A moulded gear drives a toy's wheel through this part, which runs in two plain plastic bores of 2.65 mm. Measured outward from the inner bearing's inner end, the bearings lie at 0 to 2.35 and 7.75 to 9.7 mm, the gear with its hub (bore 2.45 mm) at 2.5 to 6.8 mm, and the wheel's blind bore (2.46 mm) at 10.4 to 16.9 mm; a rib of the base, 0.3 mm inside the datum, backs the part while the wheel is pressed on. It carries up to 4 N at 14.4 mm and 80 mN m when the wheel is held fast, and 200,000 are made a year.

Gear and wheel are both pressed on, so the axle needs a firm stop for the gear and a surface that grips plastic.

- **Collar:** 4 mm across and 0.8 mm thick, just outside the gear. The gear is pushed up to it, and it stays 0.15 mm clear of the outer bearing.
- **Process:** cold heading forms the collar from 2.5 mm wire. Turning would cut a 4 mm bar down over nearly the whole length, which is wasteful at 200,000 a year.
- **Grip:** 80 mN m at a radius of 1.25 mm is 64 N round the surface. The seats of gear and wheel are therefore knurled, and the bearing lengths stay smooth. Plain seats of 2.5 mm would hold by friction alone, which fades as the plastic creeps. The knurls are straight and rolled: 28 grooves, 2.36 mm across their roots, raise the wire to 2.6 mm over the crests. That is the most allowed, because the outer bearing of 2.65 mm slides on over the wheel's seat.
- **Strength:** 80 mN m gives 31 MPa in shear at the roots of the knurls, and 4 N about 5.7 mm outside the middle of the outer bearing gives 15 MPa in bending. Mild steel is ample.
- **Length:** 17.1 mm, so that the wheel's blind bore meets the end and sets its place. Both ends have a 0.3 mm bevel. The inner end stands 0.1 mm off the base's rib, and the gear 0.15 mm off the inner bearing, so the axle meets the rib first when the wheel is pressed on. At 17 mm it would stand 0.2 mm off the rib, and the gear would land first.

CAD program (FreeCAD, mm):

```python
"""Axle. Z = 0 is its inner end, 0.2 mm inside the inner bearing's inner end; Z points outward. It is knurled under the gear and the wheel. The gear is pressed up to the collar, and the wheel until its blind bore meets the end."""

import FreeCAD as App
import Part
from FreeCAD import Vector

OUTER_GEARS = (31.9, 34.2)
AXLE_D = 2.5
AXLE_LENGTH = 17.1  # its inner end meets the base's rib before the gear meets the inner bearing
AXLE_END = 43.5
AXLE_COLLAR_D, AXLE_COLLAR = 4, (OUTER_GEARS[1] - 0.8, OUTER_GEARS[1])
POINT = 0.3
KNURL_D, KNURL_ROOT, KNURL_GROOVES = 2.6, 2.36, 28  # over the crests, which pass the outer bearing of 2.65, and across the roots
KNURLS = [(29.6, AXLE_COLLAR[0] - 0.5), (37.5, AXLE_END - 0.5)]  # under the gear and the wheel, 0.5 short of the ends of each seat


def make_rod(d, length, edge=0.2):
    rod = Part.makeCylinder(d / 2, length)
    return rod.makeChamfer(edge, [e for e in rod.Edges if isinstance(e.Curve, Part.Circle)])


start = AXLE_END - AXLE_LENGTH
axle = make_rod(AXLE_D, AXLE_LENGTH, POINT)
collar = Part.makeCylinder(AXLE_COLLAR_D / 2, AXLE_COLLAR[1] - AXLE_COLLAR[0], Vector(0, 0, AXLE_COLLAR[0] - start))
axle = axle.fuse(collar).removeSplitter()
for z0, z1 in KNURLS:
    knurl = Part.makeCylinder(KNURL_D / 2, z1 - z0, Vector(0, 0, z0 - start))
    axle = axle.fuse(knurl).removeSplitter()
    # a square bar, edge inward, cuts each groove and runs out 0.1 past the crests
    groove = Part.makeBox(0.2, 0.2, z1 - z0 + 0.2)
    groove.Placement = App.Placement(Vector(KNURL_ROOT / 2, 0, z0 - start - 0.1), App.Rotation(Vector(0, 0, 1), -45))
    axle = axle.cut([groove.rotated(Vector(0, 0, 0), Vector(0, 0, 1), k * 360 / KNURL_GROOVES) for k in range(KNURL_GROOVES)])

result = axle.removeSplitter()
Part.show(result)
```
